Design the outer face of a drawer that brings a 1 kg power supply out of the back of a round pedestal. The pedestal is 600 across, and its side is a 1.5 mm wall that the drawer's face should continue without a step.

Heights count from the wall's lower edge. The opening runs from 15 to 66 degrees round from the rear centre, and the underside of the lid, which is 600 across too, is at 66 mm. Behind the opening stand two uprights, at 17.5 and 63.5 degrees, each with an M4 thread at height 36. The drawer's tray is 3 mm sheet of 5052 aluminium. Its underside lies at 6, and its rear edge is cut to a radius of 298.5. It slides on a 6 mm base plate, whose edge has the same radius and whose underside is level with the wall's lower edge. The tray hangs on this face when it is drawn out.

Visitors' hands and shoes touch it. Two per pedestal, 120 a year.

The face has to become one piece with the tray, so I take the tray's own alloy, 5052, and weld the two together, along the tray's upper side only: the base plate's edge fills the corner below. A strip 1.5 thick is laser-cut and rolled to an outer radius of 300. Its inner face then lies at 298.5, right against the tray's edge, and its outside runs on from the pedestal's wall.

The strip spans 50.7 degrees. That leaves 0.15 degrees at each end, a seam of about 0.8 mm. It is 65.5 high and passes under the lid with 0.5 to spare.

Two 4.5 holes at height 36, 23 degrees either side of the middle, meet the uprights' threads. They sit about 12 mm from the ends, so the screws hold the corners flush.

The upper and lower edges are chamfered by 0.4 for the hands that touch them. So are the two upright ends, which would otherwise stand sharp beside their seams.

A plain face would give no grip to pull the drawer out by: it is flush with lid and wall, the base plate lies right behind its lower edge, and behind the chamfers no seam is wider than 0.8 mm. So the strip has an M4 thread in the middle of its length, at height 36. One of the two screws, taken out and turned in there, is the handle; 1.5 mm gives it two turns, enough for a drawer that slides.

Powder coat goes on after welding, with the thread plugged.

The part in CadQuery (millimetres):

```python
"""Supply hatch, turned so that its middle lies on +y. z = 0 is the wall's lower edge."""

import math
import cadquery as cq

SOLE = 80  # top of the pedestal, from the floor
CLEAR = {2: 2.4, 3: 3.4, 4: 4.5, 5: 5.5, 6: 6.6, 8: 9}

PEDESTAL_D, RIM_T, TOP_T = 600, 1.5, 4
EDGE_BREAK = 0.4  # above and below, round top, base plate and supply hatches, and on the hatches' upright ends
FOOT_H = 10
BASE_T = 6
DECK = FOOT_H + BASE_T
POST_H = SOLE - TOP_T - DECK
RIM_GAP, PANEL_ARC, HATCH_GAP = 132, 30, 0.15  # degrees left open at the back; of these the inlet panel takes the middle, and a drawer each side
PANEL_MID = DECK + POST_H / 2
HATCH_SCREWS = (17.5, 63.5)


def radial(degrees, r=1):
    """Outward, so many degrees round from +y toward +x."""
    a = math.radians(degrees)
    return r * math.sin(a), r * math.cos(a)


HATCH_ARC, HATCH_MID = (RIM_GAP - PANEL_ARC) / 2 - 2 * HATCH_GAP, (RIM_GAP + PANEL_ARC) / 4
HATCH_H = BASE_T + POST_H - 0.5  # it passes under the top


def bore(d, degrees):
    """A hole's cylinder, from the pedestal's axis outward."""
    plane = cq.Plane(origin=(0, 0, PANEL_MID - FOOT_H), xDir=(0, 0, 1), normal=(*radial(degrees), 0))
    return cq.Workplane(plane).circle(d / 2).extrude(PEDESTAL_D)


def make_supply_hatch():
    outer, inner = PEDESTAL_D / 2, PEDESTAL_D / 2 - RIM_T
    half = HATCH_ARC / 2
    hatch = (
        cq.Workplane("XY")
        .moveTo(*radial(half, outer))
        .threePointArc(radial(0, outer), radial(-half, outer))
        .lineTo(*radial(-half, inner))
        .threePointArc(radial(0, inner), radial(half, inner))
        .close()
        .extrude(HATCH_H)
        .edges("|Z")
        .chamfer(EDGE_BREAK)
        .faces("<Z or >Z")
        .edges()
        .chamfer(EDGE_BREAK)
    )
    for angle in HATCH_SCREWS:
        hatch = hatch.cut(bore(CLEAR[4], angle - HATCH_MID))
    return hatch.cut(bore(4, 0))  # one of the screws, turned in here, is the drawer's handle


result = make_supply_hatch()
```
